A drinking fountain's valve opens when a thumb pushes this part down. Heights are from the top face of the fixed cap under it, on the valve's axis.

- The cap is 36 mm across, with a 12.2 mm bore down to -20 mm. Ten 6.35 mm flutes run down its outside on a 39 mm circle.
- At rest the part's underside is at +3 mm; the cap stops it after 3 mm of travel.
- A spring of 10.4 mm outside and 8.8 mm inside diameter stands on the bore's floor. It is 13 mm long at rest and pushes the part up with 4 N.
- The valve stem comes up the middle, out of a close 5 mm guide in the valve body whose top is at -27 mm. Its M5 × 0.5 thread runs from -18.5 to -6.5 mm, and screwing it in or out sets the travel.
- The thumb presses about 30 mm from the axis, always on the same side.
- It must survive 150 N there, wet hands and daily cleaning.
- 3,000 a year.

The thumb pushes well off the axis, so guidance matters as much as strength. A die casting in zinc gives the curved tab, guide and anti-rotation lug in one piece. It is then drilled, tapped and chromed.

The tab reaches 38 mm from the axis and is 4 mm thick. At 150 N the lever beyond the cap's edge is 12 mm, so the tab sees about 1,800 N·mm, or 37 MPa across roughly 18 mm of effective width.

A tapered boss, 11.7 to 12 mm across, guides the button in the cap's bore, and its end presses on the spring. Inside the spring, an 8 mm sleeve reaches 19 mm below the underside. It holds 9.5 mm of stem thread and spares the stem from bending. When pressed, it stops 1 mm above the bore's floor.

Only 7 mm of the boss is in the bore at rest. Alone it would jam under a push 30 mm off the axis once friction passes 7 / (2 × 30) = 0.12. The stem, fixed in the sleeve, takes the lower side load in its own guide, 27 mm below the bore's mouth, and that lifts the limit to 0.45.

A lug up to 5.6 mm across runs in one flute, so the tab can't swing round. The boss, sleeve and lug taper along the stroke for release from the die.

The part in CadQuery (millimetres):

```python
"""Button. Z = 0 is its flat underside, 3 mm above the cap's top face at rest; the tab points to +X."""

import math

import cadquery as cq

CAP_D = 36
FLUTE_PCD = 39
BUTTON_T = 4
TAB_L = 38
TAB_W = 20
TAB_DROP = 9
CAP_BORE = 12.2
STEM_THREAD = 5
STEM_PITCH = 0.5
BOSS_L, SLEEVE_D, SLEEVE_L, BUTTON_TAP, BUTTON_HOLE = 10, 8, 19, 12, 17  # under the button; the long sleeve spares the stem from bending
LUG_D, LUG_L = 5.6, 7  # runs in a flute of the cap, so that the tab can't swing round


def button_underside(rise=0):
    """The button's side view below a level: flat over the cap, then curving down as the thumb tab."""
    radius = (TAB_L - CAP_D / 2) ** 2 / (2 * TAB_DROP) + TAB_DROP / 2 + rise
    tip = 1.5 - TAB_DROP  # blunts the tip
    tip_x = CAP_D / 2 + math.sqrt(radius**2 - (radius - rise + tip) ** 2)
    return (
        cq.Workplane("XZ")
        .moveTo(-2 * TAB_L, rise)
        .lineTo(CAP_D / 2, rise)
        .tangentArcPoint((tip_x, tip), relative=False)
        .lineTo(2 * TAB_L, tip)
        .lineTo(2 * TAB_L, -40)
        .lineTo(-2 * TAB_L, -40)
        .close()
        .extrude(TAB_L * 2, both=True)
    )


def button_casting():
    cap_r = CAP_D / 2 + 0.4
    tab_r = TAB_W / 2
    web_r = 8  # rounds the corners between cap and tab
    web_x = math.sqrt((cap_r + web_r) ** 2 - (tab_r + web_r) ** 2)
    touch_x = web_x * cap_r / (cap_r + web_r)
    touch_y = (tab_r + web_r) * cap_r / (cap_r + web_r)

    button = (
        cq.Workplane("XY", origin=(0, 0, -TAB_DROP - 1))
        .moveTo(touch_x, touch_y)
        .threePointArc((-cap_r, 0), (touch_x, -touch_y))
        .tangentArcPoint((web_x, -tab_r), relative=False)
        .lineTo(TAB_L - tab_r, -tab_r)
        .threePointArc((TAB_L, 0), (TAB_L - tab_r, tab_r))
        .lineTo(web_x, tab_r)
        .tangentArcPoint((touch_x, touch_y), relative=False)
        .close()
        .extrude(TAB_DROP + BUTTON_T + 2, taper=2)
        .intersect(button_underside(BUTTON_T))
    )
    # the outline of the top
    button = button.edges("not |Y").filter(lambda e: e.BoundingBox().zmin > -TAB_DROP).fillet(2)
    return (
        button.cut(button_underside())
        .union(cq.Solid.makeCone(CAP_BORE / 2 - 0.25, CAP_BORE / 2 - 0.12, BOSS_L, cq.Vector(0, 0, -BOSS_L)))
        .union(cq.Solid.makeCone(SLEEVE_D / 2 - 0.2, SLEEVE_D / 2 + 0.2, SLEEVE_L, cq.Vector(0, 0, -SLEEVE_L)))
        .union(cq.Solid.makeCone(LUG_D / 2 - 0.15, LUG_D / 2, LUG_L + 1, cq.Vector(FLUTE_PCD / 2, 0, -LUG_L)))
    )


result = (
    button_casting()
    .faces("<Z")
    .workplane(origin=(0, 0, -SLEEVE_L))
    .cboreHole(STEM_THREAD - STEM_PITCH, STEM_THREAD, BUTTON_TAP, BUTTON_HOLE)
)
```
